One a year is needed of the member that joins the two track pods of a 77 kg combat robot and shields its motors. It spans the 354 mm between the pods' inner plates, with its axis 127 mm above the floor; at least 50 mm must stay free below it, and above it when the robot is upside down. From each plate a round sleeve of 129.6 mm diameter reaches 78 mm inward on the same axis, holding a 100 mm motor. Along its whole length each sleeve is cut open at top and bottom by a channel 35 mm wide, for cables and, on the right, for the inner end of the antenna mount. Each sleeve has eight radial M5 threads, 66 mm from its plate, 45° apart, the first 22.5° from the top. An antenna mount with an M10 x 1 thread 7 mm long stands on top, 150 mm right of the middle. A heavy landing on one pod bends the member with up to 620 N m, and opponents scrape along it.

The sleeves ask for a round bore just over 129.6 mm, so I take drawn 6061-T6 tube of 140 x 5 mm, which slides on with 0.4 mm of play. It leaves 127 - 70 = 57 mm to the floor.

Bending doesn't set the wall: 620 N m on a section modulus of 69,100 mm³ is only 9 MPa. The screws do. Opponents scrape along the tube, so the M5 heads are sunk just below its surface. Their countersinks go 3.05 mm deep and leave 1.95 mm of metal under the heads.

The same wall gives the antenna mount five turns of its M10 x 1 thread, with no nut inside.

The tube is sawn to 354 mm so that its ends meet both plates. Two rings of eight holes are drilled in an indexing jig, which keeps them in line with the sleeves' threads.

The part in FreeCAD (millimetres):

```python
"""Cross tube. It lies along z, with its top toward +y."""

import FreeCAD as App
import Part
from FreeCAD import Vector

CLEAR = {3: 3.4, 4: 4.5, 5: 5.5, 6: 6.6, 8: 9, 10: 10.5}
SINK = 2.24  # ISO 10642: the head's diameter over the thread's
TUBE_D, TUBE_WALL, TUBE_L, TUBE_SCREWS, TUBE_SCREW_IN, TUBE_SINK = 140, 5, 354, 8, 66, 0.2
TUBE_ANGLES = [(k + 0.5) * 360 / TUBE_SCREWS for k in range(TUBE_SCREWS)]
ANTENNA_X = 150
MOUNT_D = 10


def radial(angle, radius, z):
    """A place on a cylinder about z that faces outward."""
    turn = App.Placement(Vector(0, 0, 0), App.Rotation(Vector(0, 0, 1), angle))
    return turn * App.Placement(Vector(radius, 0, z), App.Rotation(Vector(0, 1, 0), 90))


TUBE_SCREW_PLACES = [radial(angle, TUBE_D / 2 - TUBE_SINK, end * (TUBE_L / 2 - TUBE_SCREW_IN)) for end in (-1, 1) for angle in TUBE_ANGLES]
ANTENNA_HOLE = radial(90, TUBE_D / 2, ANTENNA_X)

bottom = Vector(0, 0, -TUBE_L / 2)
tube = Part.makeCylinder(TUBE_D / 2, TUBE_L, bottom)
tube = tube.cut(Part.makeCylinder(TUBE_D / 2 - TUBE_WALL, TUBE_L, bottom))

# The 90 degree countersink runs on 1 mm past the head's top, clear of the tube
head_r = SINK * 5 / 2
screw_hole = Part.makeCylinder(CLEAR[5] / 2, 2 * TUBE_WALL, Vector(0, 0, TUBE_SINK - 2 * TUBE_WALL))
screw_hole = screw_hole.fuse(Part.makeCone(0, head_r + 1, head_r + 1, Vector(0, 0, -head_r)))
for place in TUBE_SCREW_PLACES:
    tube = tube.cut(screw_hole.transformed(place.toMatrix()))

antenna_hole = Part.makeCylinder(MOUNT_D / 2, 3 * TUBE_WALL, Vector(0, 0, -2 * TUBE_WALL))
tube = tube.cut(antenna_hole.transformed(ANTENNA_HOLE.toMatrix()))

result = tube.removeSplitter()
Part.show(result)
```
